- Three of these side by side form the clamping bed of a small router, 2,400 a year.
- Each lies on a flat tray floor and is carried only near its ends, by plates under the floor. M5 button-head screws (ISO 7380, head 2.75 mm high) go down at x = ±20, y = ±260.5 mm from the strip's centre. Nothing supports the middle.
- Strips stand at 120 mm pitch. Each needs two clamping slots 40 mm apart about its middle, 8 mm wide and open at the ends, for sliding DIN 508 nuts.
- Boards are up to 500 mm long; a strip may be up to 600.
- The spindle's nut comes down to 40 mm above the tray floor.
- Load: 150 N anywhere on one strip.
- Wet with coolant, and clamps get dropped on it.

T-slots over the full length mean an extrusion, in anodised 6063 against the coolant. I make it 119.6 mm wide on the 120 pitch, so each seam has 0.4 mm to absorb the scatter of an extruded width. It is 574 mm long.

Height is 16 mm. The slot takes 4.5 mm of lip and 7 mm of room, which leaves 4.5 mm solid beneath. Beside the slots the section is hollow with 2 mm skins and webs. That gives about 25,900 mm⁴, so 150 N at the middle of the 521 mm span bends it 150 x 521³/(48 x 69,000 x 25,900) = 0.25 mm. A taller strip would be stiffer but would eat into the room under the spindle.

The four screws sit on the slot lines. Their counterbores go down to 2.5 mm from the underside, so the heads rise only 0.75 mm above the slot's floor, and a clamp nut lifted against the lip still slides over them.

The model, in CadQuery:

```python
"""Bed strip."""

import cadquery as cq

CLEAR = {3: 3.4, 4: 4.5, 5: 5.5, 6: 6.6, 8: 9}
PLATE = 15  # all frame plates
Y_SPAN = 506
STRIP_PITCH = 120
STRIP_H = 16
STRIP_L = 574
STRIP_PLAY = 0.4  # in each seam, for the scatter of the extruded width
STRIP_W = STRIP_PITCH - STRIP_PLAY
SLOT_X, SLOT_W, SLOT_LIP, SLOT_ROOM, SLOT_ROOM_H = 20, 8, 4.5, 14.5, 7
STRIP_SKIN, STRIP_WEB = 2, 2
STRIP_HOLES = [(i * SLOT_X, j * (Y_SPAN + PLATE) / 2) for j in (-1, 1) for i in (-1, 1)]
STRIP_HEAD_D, STRIP_SEAT = 10, 2.5  # the bed screws' heads lie below the bolts' way along the slots

lip, room = STRIP_H - SLOT_LIP, STRIP_H - SLOT_LIP - SLOT_ROOM_H
half = [(SLOT_ROOM / 2, room), (SLOT_ROOM / 2, lip), (SLOT_W / 2, lip), (SLOT_W / 2, STRIP_H)]
slot = (
    cq.Workplane("XZ")
    .polyline(half + [(-x, y) for x, y in reversed(half)])
    .close()
    .extrude(STRIP_L / 2, both=True)
)

wall = SLOT_ROOM / 2 + STRIP_WEB
outer = STRIP_W / 2 - STRIP_WEB - SLOT_X - wall
outer_x = SLOT_X + wall + outer / 2
chambers = (
    cq.Workplane("XZ", origin=(0, 0, STRIP_H / 2))
    .rect(2 * (SLOT_X - wall), STRIP_H - 2 * STRIP_SKIN)
    .pushPoints([(-outer_x, 0), (outer_x, 0)])
    .rect(outer, STRIP_H - 2 * STRIP_SKIN)
    .extrude(STRIP_L / 2, both=True)
    .edges("|Y")
    .fillet(1.5)
)

strip = (
    cq.Workplane("XY")
    .box(STRIP_W, STRIP_L, STRIP_H, centered=(True, True, False))
    .edges("|Y")
    .chamfer(0.8)
    .cut(slot.translate((-SLOT_X, 0, 0)))
    .cut(slot.translate((SLOT_X, 0, 0)))
    .cut(chambers)
    .copyWorkplane(cq.Workplane("XY", origin=(0, 0, STRIP_H)))
    .pushPoints(STRIP_HOLES)
    .cboreHole(CLEAR[5], STRIP_HEAD_D, STRIP_H - STRIP_SEAT)
)

result = strip
```
